The fan of a fume hood must come out in one piece for cleaning, with its motor left outside in clean air. This piece carries both and closes the hole they come through.

Datum: the fan's axis, at the hood's outer wall. The wall has a round opening of Ø286 and four M5 nuts on a 308 circle, at 45°. The motor, Ø130 and 5.3 kg, bolts on from outside with four M6 threads on a 100 circle, also at 45°; the screws come from the wheel's side. Its shaft is Ø18 where it passes through. The wheel weighs 0.8 kg, runs at 3,000 rpm and needs up to 3 N m. Pressure inside is about 900 Pa. Room on the wall ends at Ø360. We make 60 hoods a year.

The loads are light: the motor's weight, 50 mm out, gives 2.6 N m, and 900 Pa on the opening pushes with 58 N. So a flat disc of 3 mm S235 is enough, cut by laser in one go with all its holes.

It is Ø330, which overlaps the Ø286 opening by 22 mm all round and leaves 11 mm outside the screw circle. Four 5.5 mm holes on 308 take the M5 screws, and four 6.6 mm holes on 100 the motor's.

The shaft passes a Ø20 hole with 1 mm all round. That leaks a little fume towards the motor, but a rubbing seal at 3,000 rpm would wear. Whether the plate hums at running speed has to be tested with a balanced wheel.

The part in FreeCAD (millimetres):

```python
"""Fan plate."""

import math

import FreeCAD as App
import Part
from FreeCAD import Vector

O, X = Vector(0, 0, 0), Vector(1, 0, 0)


def ring(pcd, count, start=0):
    angles = [math.radians(start + k * 360 / count) for k in range(count)]
    return [Vector(0, pcd / 2 * math.cos(a), pcd / 2 * math.sin(a)) for a in angles]


CLEAR = {3: 3.4, 4: 4.5, 5: 5.5, 6: 6.6, 8: 9, 10: 11, 12: 13.5, 16: 17.5}
BLOWER_T = 3
FAN_PLATE = 330
FAN_PCD = 308
FAN_SCREWS = 100
FAN_SHOULDER = (18, 16)


def drill(points, d, deep):
    return [Part.makeCylinder(d / 2, deep, p, X) for p in points]


plate = Part.makeCylinder(FAN_PLATE / 2, BLOWER_T, O, X)
holes = drill([O], FAN_SHOULDER[0] + 2, BLOWER_T)
holes += drill(ring(FAN_PCD, 4, 45), CLEAR[5], BLOWER_T)
holes += drill(ring(FAN_SCREWS, 4, 45), CLEAR[6], BLOWER_T)

result = plate.cut(holes)
Part.show(result)
```
